A rack holds trays in pairs, each pair on one carrier that bridges two side rails. There are 21 carriers in a rack, 1,050 a year.

With y along the carrier from its middle:
- rails: flat ledges from |y| = 313 to 333, where the bend up to the rail's wall begins, with a 4 mm rivet at |y| = 322 on the centreline
- trays: centred at y = ±155, 3.2 kg each when full. A tray stands on a flat base 146 mm square. Under it a key 100 mm square, its corners rounded to 10 mm, projects 3 mm and must locate the tray within 1 mm.
- 10 mm above the base the tray widens to 178 mm. The lid is 201 mm wide and starts 30 mm above the base.
- robot fingers reach under that wider part from both y directions, 5 to 10 mm above the base. Keep that space free.

The next carrier is 246 mm away. Indoor use, wiped clean.

Flat 2 mm sheet isn't enough. Beside the middle opening only 40 mm of width remains, and two full trays bend it with 31 N × 167 mm = 5.2 N m. That would be 195 MPa, about where 5052-H32 yields. With both long edges turned up to 12 mm it drops to about 36 MPa, and the sag stays under 3 mm.

Only the long edges are bent. The ends stay flat, so the robot's fingers can come in under the tray.

Each tray's key drops into a 101 mm square opening, which leaves 1 mm of play. At each tray a 14 mm wide tab on both sides rises to 25 mm. Its top stands under 3 mm from the tray's wall and guides it down, ending below the lid.

The carrier is 190 mm wide and 664 long, so it rests 19 mm on each ledge. Three more openings save weight. It is laser cut, brushed, bent twice and left bare.

Sharp cut edges and square corners on the tabs could cut a hand that wipes the carrier. So the tabs' top corners have a 3 mm radius, and the blank is brushed on both faces before it is bent, which breaks its edges by 0.3 mm.

CAD program (CadQuery, mm):

```python
"""Tray carrier."""

import cadquery as cq

TRAY_KEY = 100
RACK_Y = 362
POST = 25
RACK_INNER = RACK_Y - POST
SHELF_T = 2
RIVET_Y = 322
TRAY_Y = 155
CARRIER_W, CARRIER_LIP, CARRIER_TAB, TAB_OFFSET = 190, 12, (14, 25), 28
TAB_ROUND, EDGE_BREAK = 3, 0.3


def block(w, y0, y1, z0, z1):
    return cq.Workplane("XY", origin=(0, (y0 + y1) / 2, z0)).box(w, y1 - y0, z1 - z0, centered=(True, True, False))


long, (tab_w, tab_h) = RACK_INNER - 5, CARRIER_TAB
tabs = [y - TAB_OFFSET + edge * tab_w / 2 for y in (-TRAY_Y, TRAY_Y) for edge in (-1, 1)]

inside = block(CARRIER_W - 2 * SHELF_T, -long, long, SHELF_T, tab_h).edges("|Y and <Z").fillet(SHELF_T)
carrier = block(CARRIER_W, -long, long, 0, tab_h).edges("|Y and <Z").fillet(2 * SHELF_T).cut(inside)
for y0, y1 in zip([-long, *tabs[1::2]], [*tabs[::2], long]):
    carrier = carrier.cut(block(CARRIER_W, y0, y1, CARRIER_LIP, tab_h))
for y, w, reach in ((-TRAY_Y, TRAY_KEY + 1, TRAY_KEY + 1), (TRAY_Y, TRAY_KEY + 1, TRAY_KEY + 1), (0, 150, 150), (-272, 150, 66), (272, 150, 66)):
    carrier = carrier.cut(block(w, y - reach / 2, y + reach / 2, 0, SHELF_T).edges("|Z").fillet(10))
carrier = carrier.edges("|X and >Z").fillet(TAB_ROUND)


# The blank is brushed on both faces before it is bent; its round is drawn as a chamfer. Rivets and rails cover the holes that follow
def through(e):
    return abs(e.Length() - SHELF_T) < 0.001  # only cut faces have edges that run through the sheet


carrier = (
    carrier.faces()
    .filter(lambda face: any(through(e) for e in face.Edges()))
    .edges()
    .filter(lambda e: not through(e))
    .chamfer(EDGE_BREAK)
)
carrier = (
    carrier.copyWorkplane(cq.Workplane("XY", origin=(0, 0, SHELF_T)))
    .pushPoints([(0, -RIVET_Y), (0, RIVET_Y)])
    .hole(4.2, SHELF_T)
)

result = carrier
```
